The drone's two leg retracts hang under a thin frame plate, which can't take their bending. I want them tied to each other, front and rear, by two identical pieces.

Datum: the point midway between the retracts, level with the leg pivots. Each retract offers a flat upright face with two M4 threads, 46 mm to the side of the datum, 21 mm above and 21 mm below. The left and right faces are flush.

In a 3 g landing each leg brings 340 N, 183 mm outside its pivot, so 62 N m tries to spread the pair. If the aircraft lands on one end of its skids, assume that one piece takes it all. Foam under the frame plate starts 31 mm above the datum. The bay is open to spray. 240 a year.

The load lies in the plane of the two flush faces, so a flat plate on edge does the work and needs no bends. I laser-cut it from 1.52 mm 7075-T6.

It is 104 x 54 mm: 6 mm of plate beyond each screw's centre, with corners rounded to the same 6 mm. The top edge stays almost 4 mm under the foam. The four holes are 4.3 mm, close on M4, so the joint slips little.

The weakest section runs through a pair of holes, with a modulus of 524 mm³: 62,000 / 524 = 118 MPa. The screws stand 42 mm apart, so each pulls with 62 / 0.042 = 1.5 kN and presses the thin sheet with about 243 MPa. That figure decides for 7075; 6061 would leave much less margin. The 20 mm hole in the middle leaves a stronger section than the one at the screws. Anodising keeps off the spray.

The part in CadQuery (millimetres):

```python
"""Bridge plate. Two of them join the retracts into one beam, which keeps the legs' moment out of the thin lower plate.

Drawn lying flat: X runs to the side and Y upward, both from the datum, and the face at Z = 0 lies against the retracts."""

import math
import cadquery as cq


def polar(radius, degrees):
    return radius * math.cos(math.radians(degrees)), radius * math.sin(math.radians(degrees))


def corners(x, y):
    return [(x, y), (-x, y), (-x, -y), (x, -y)]


PLATE_T = 1.52
SPLAY, LEG_LENGTH, TRACK = 20, 535, 602
BRIDGE_SCREWS, BRIDGE_EDGE = [(-72, 21), (-72, -21)], 6
PIVOT_X = TRACK / 2 - polar(LEG_LENGTH, SPLAY)[1]

x, z = PIVOT_X + BRIDGE_SCREWS[0][0], BRIDGE_SCREWS[0][1]
result = (
    cq.Workplane("XY")
    .rect(2 * (x + BRIDGE_EDGE), 2 * (z + BRIDGE_EDGE))
    .extrude(PLATE_T)
    .edges("|Z")
    .fillet(BRIDGE_EDGE)
    .cut(cq.Workplane("XY").circle(10).extrude(PLATE_T))
    .cut(cq.Workplane("XY").pushPoints(corners(x, z)).circle(4.3 / 2).extrude(PLATE_T))
)
```
